This plate closes the top of a drone's hub and carries the electronics box. Dimensions are in mm from the hub's centre.
- Six hinge blocks face outward at (±193, 0) and, turned 45°, at (±101, ±181). Each offers two M4 threads 13 inboard and two 3 mm dowels 20.5 inboard, 17.5 either side. Each pushes inward with up to 630 N. Keep 7 inboard of the faces.
- Wall panels take M3-size screws at (±52, ±199), (±176, ±29) and (±112, ±148).
- Four rubber mounts with M4 studs stand at (±62, −72) and (±48, 140).
- A cable bundle rises through a 44 mm way at (0, 52).
- Six arm plugs lie below, within x 65 to 97 on both sides and y ±44. They must be reachable by hand from above once the plate is on.
- Four battery studs stand on the power board below, at (±8, ±19). They too must be reachable from above.
- It sits beside 44 V wiring and must insulate. Low mass matters.
- 30 a year.

Access from above decides this plate. Two hatches of 52 × 116 mm, centred 82 mm either side of the middle, clear all six plugs with 14 mm to spare at each end for fingers.

A third hatch, of 76 × 112 mm in the middle, is for the battery studs, and here the plate as drawn misses its brief. The hatch ends at y = 15, so it bares the pair at y = −19 but not the pair at y = 19. It can't simply grow, as only 15 mm of sheet is left before the cable way. The covered pair must move 14 mm on the power board, to y = 5, which leaves 10 mm to the hatch's edge for a socket spanner.

It is routed from 3 mm phenolic laminate, which insulates and needs no tooling. The 630 N from each hinge goes through two dowels in 3.1 mm holes, at 630/(2 × 3 × 3) = 35 MPa; the screw holes are 4.5 mm and only clamp.

Further openings save mass: one of 56 × 70 mm toward the far end and two of 52 × 40 mm beside the cable way. An 18 mm web stays between the middle opening and each hatch. The four mount holes are in solid sheet clear of the openings. All window corners are rounded, by 14 or 15 mm, so that the webs have no sharp notch.

The model, in build123d:

```python
"""Hub top plate."""

import math
from build123d import *

CLEAR = {3: 3.4, 4: 4.5}  # clearance holes, ISO 273
HUB_Z = 487  # arm axes at the hinge faces
HUB_T = 3
HUB_END = (62, 205)  # corner of the flat end
CORNER_HINGE = (101, 181)
SIDE_HINGE = 193
CORNER_ANGLE = 45
PANEL_SET = 0.8  # panels stand back from the plates' edge
PANEL_BOSS = 8
END_SCREW = (52, 199)
SIDE_SCREW = 68  # from the middle of a side panel: close to the blocks, whose lift the panels carry as shear webs
CABLE_WAY = (0, 52)  # up through hub, box floor and deck
CABLE_WAY_D = 44
BLOCK_W = 46
LIP_T = 7
BLOCK_SCREWS = [(-13, y) for y in (-17.5, 17.5)]
BLOCK_DOWELS = [(-20.5, y) for _, y in BLOCK_SCREWS]  # they place the block and take its shear into both plates
DOWEL_HOLE = 3.1
BUFFERS = [(s * x, y) for x, y in ((62, -72), (48, 140)) for s in (-1, 1)]
LOW = (Align.CENTER, Align.CENTER, Align.MIN)


def mirrored(half):
    """The right half of an outline, from -y to +y, closed by its mirror image."""
    return [*half, *[(-p[0], *p[1:]) for p in half[::-1]]]


def posts(d, points, z0, z1, mode=Mode.ADD):
    with Locations(*[(x, y, min(z0, z1)) for x, y in points]):
        Cylinder(d / 2, abs(z1 - z0), align=LOW, mode=mode)


def holes(d, points, z0, z1):
    posts(d, points, z0, z1, Mode.SUBTRACT)


def face_of(corners):
    """A face from corners, each one point or the three points of an arc, joined by straight lines."""
    edges = [Edge.make_three_point_arc(*c) for c in corners if len(c) == 3]
    edges += [Edge.make_line(a[-1], b[0]) for a, b in zip(corners, corners[1:] + corners[:1]) if (a[-1] - b[0]).length > 1e-6]
    face = Face(Wire.combine(edges)[0])
    return face if face.normal_at().Z > 0 else -face


def rounded(points):
    """A polygon of (x, y) or (x, y, corner radius)."""
    corners = []
    for before, here, after in zip(points[-1:] + points[:-1], points, points[1:] + points[:1]):
        p, r = Vector(*here[:2]), here[2] if len(here) > 2 else 0
        a, b = (Vector(*before[:2]) - p).normalized(), (Vector(*after[:2]) - p).normalized()
        half = math.acos(max(-1, min(1, a.dot(b)))) / 2
        corners.append([p + a * r / math.tan(half), p + (a + b).normalized() * (r / math.sin(half) - r), p + b * r / math.tan(half)] if r else [p])
    return face_of(corners)


STATIONS = [Pos(sx * CORNER_HINGE[0], sy * CORNER_HINGE[1], HUB_Z) * Rot(0, 0, CORNER_ANGLE + 90 * k) for k, (sx, sy) in enumerate(((1, 1), (-1, 1), (-1, -1), (1, -1)))]
STATIONS += [Rot(0, 0, a) * Pos(SIDE_HINGE, 0, HUB_Z) for a in (0, 180)]
ENDS = [Rot(0, 0, a) * Pos(0, 0, HUB_Z) for a in (0, 180)]


def spot(frame, x=0, y=0, z=0):
    return tuple(round(c, 3) for c in (frame * Pos(x, y, z)).position)


PLATE_EDGE = -LIP_T - 0.3
HUB_CORNERS = [spot(STATIONS[k], PLATE_EDGE, s * (BLOCK_W / 2 + 0.3))[:2] for k, s in ((4, 1), (0, -1), (0, 1))]
SIDE = Plane(((Vector(HUB_CORNERS[0]) + Vector(HUB_CORNERS[1])) / 2 + Vector(0, 0, HUB_Z)), Vector(HUB_CORNERS[0]) - Vector(HUB_CORNERS[1]), (0, 0, 1)).location
SIDES = [Pos(0, 0, HUB_Z) * Rot(*turn) * Pos(0, 0, -HUB_Z) * SIDE for turn in ((0, 0, 0), (0, 0, 180), (180, 0, 0), (0, 180, 0))]
SIDE_BOSS_Y = -PANEL_SET - PANEL_BOSS / 2 - 1
PANEL_HOLES = [spot(e, s * END_SCREW[0], END_SCREW[1])[:2] for e in ENDS for s in (-1, 1)] + [spot(f, s * SIDE_SCREW, SIDE_BOSS_Y)[:2] for f in SIDES for s in (-1, 1)]
BLOCK_HOLES = [spot(s, *p)[:2] for s in STATIONS for p in BLOCK_SCREWS]
DOWEL_HOLES = [spot(s, *p)[:2] for s in STATIONS for p in BLOCK_DOWELS]


def hub_outline():
    quarter = [(*p, 3) for p in HUB_CORNERS] + [(*HUB_END, 8)]
    return rounded(mirrored([(x, -y, r) for x, y, r in quarter[::-1]] + quarter))


with BuildPart() as plate:
    extrude(hub_outline(), HUB_T)
    holes(CLEAR[4], BLOCK_HOLES + BUFFERS, 0, HUB_T)
    holes(CLEAR[3], PANEL_HOLES, 0, HUB_T)
    holes(DOWEL_HOLE, DOWEL_HOLES, 0, HUB_T)
    holes(CABLE_WAY_D, [CABLE_WAY], 0, HUB_T)
    with BuildSketch():  # hatches over the arms' plugs and the battery studs, and lightening holes
        with Locations((-82, 0), (82, 0)):
            RectangleRounded(52, 116, 14)
        with Locations((0, -41)):
            RectangleRounded(76, 112, 15)
        with Locations((0, 132)):
            RectangleRounded(56, 70, 14)
        with Locations((-70, 94), (70, 94)):
            RectangleRounded(52, 40, 14)
    extrude(amount=HUB_T, mode=Mode.SUBTRACT)

result = plate.part
```
